Four flanged trunnion bushes in a gear shaper's positioning drive need their end play set to about 0.25 mm by packing the nominal 2.8 mm gap between each housing's face and the bush's flange, while the bush stays in its housing. The flange is 120 mm across and the neck behind it 75 mm; six M8 screws on a 100 mm circle pass through the gap, and are put in last, while below the axis the room round the flange can be as little as 122 mm across. The packing carries only the screws' clamping, in oil and oil mist; each bush takes a pair of pieces, so 160 are needed a year.

A whole ring could only go on with the bush drawn out, so the packing is made as half rings that slip over the neck from above. The outside is 120 mm across, 1 mm clear of the tightest recess all round. The first half can therefore be turned round under the bush before the second goes in.

The bore of 76 mm clears the neck by 0.5 mm. Each half stops 1 mm short of the centre line, which leaves a 2 mm seam. The seam runs through two of the screw positions, so each half has two full 9 mm holes and an open notch at either end.

The halves are laser cut from S235 sheet and ground to thickness, 2.8 mm as drawn. Each 0.1 mm ground off lets the bush in by 0.1 mm and takes as much from the end play.

CAD program (build123d, mm):

```python
"""Trunnion shim. Two of these halves, ground to fit, set a trunnion's end play; their seam runs through two screws."""

import math
from build123d import *

BUSH_D = 75
BUSH_FLANGE = 120
BUSH_T = 18
BUSH_PCD = 100
SHIM_T = 2.8
BUSH_SCREW_ANGLE, SHIM_SEAM = 30, 2
CLEAR = {3: 3.4, 4: 4.5, 5: 5.5, 6: 6.6, 8: 9, 10: 11, 12: 13.5, 16: 17.5}
SINK = {3: 6, 4: 8, 5: 10, 6: 11, 8: 14, 10: 18, 12: 20}
CUT = Mode.SUBTRACT
ABOVE, BELOW = (Align.CENTER, Align.CENTER, Align.MIN), (Align.CENTER, Align.CENTER, Align.MAX)


def spin(angle):
    return Rot(0, 0, angle)


def polar(radius, angle):
    return radius * math.cos(math.radians(angle)), radius * math.sin(math.radians(angle))


def about(middle, width):
    return middle - width / 2, middle + width / 2


def size(span):
    return abs(span[1] - span[0])


def bolt_circle(pcd, count, z=0, start=0):
    return [Pos(*polar(pcd / 2, start + 360 * k / count), z) for k in range(count)]


def on(frames, places):
    """Each of the places in each of the frames."""
    return [frame * place for frame in (frames if isinstance(frames, list) else [frames]) for place in places]


BUSH_SCREWS = bolt_circle(BUSH_PCD, 6, BUSH_T - 9, BUSH_SCREW_ANGLE)


def across(axis, span):
    """The sketch plane of a feature that runs along the axis over the span."""
    low, high = sorted(span)
    return {"x": Plane.YZ.offset(low), "y": Plane.XZ.offset(-high), "z": Plane.XY.offset(low)}[axis]


def prism(axis, span, points, radius=0, mode=Mode.ADD):
    plane = across(axis, span)
    with BuildSketch(plane) as outline:
        Polygon(*points, align=None)
        if radius:
            fillet(outline.vertices(), radius)
    extrude(outline.sketch, amount=size(span), dir=plane.z_dir, mode=mode)


def block(x, y, z, radius=0, axis="z", mode=Mode.ADD):
    """A box; its edges along the axis are rounded."""
    span, (a0, a1), (b0, b1) = {"x": (x, y, z), "y": (y, x, z), "z": (z, x, y)}[axis]
    prism(axis, span, [(a0, b0), (a1, b0), (a1, b1), (a0, b1)], radius, mode)


def barrel(axis, span, diameter, centre=(0, 0), mode=Mode.ADD):
    with BuildSketch(across(axis, span)) as outline:
        with Locations(centre):
            Circle(diameter / 2)
    extrude(outline.sketch, amount=size(span), mode=mode)


def drill(places, diameter, depth, align=BELOW):
    with Locations(*places):
        Cylinder(diameter / 2, depth, align=align, mode=CUT)


def clear(places, thread, depth, sink=0):
    """Clearance holes under the heads, and counterbores over them."""
    drill(places, CLEAR[thread], depth)
    if sink:
        drill(places, SINK[thread], sink, ABOVE)


with BuildPart() as shim:
    barrel("z", (0, SHIM_T), BUSH_FLANGE)
    barrel("z", (0, SHIM_T), BUSH_D + 1, mode=CUT)
    block(about(0, BUSH_FLANGE), (SHIM_SEAM / 2, BUSH_FLANGE), (0, SHIM_T), mode=Mode.INTERSECT)
    clear(on(spin(-BUSH_SCREW_ANGLE), BUSH_SCREWS), 8, BUSH_T)

result = shim.part
```
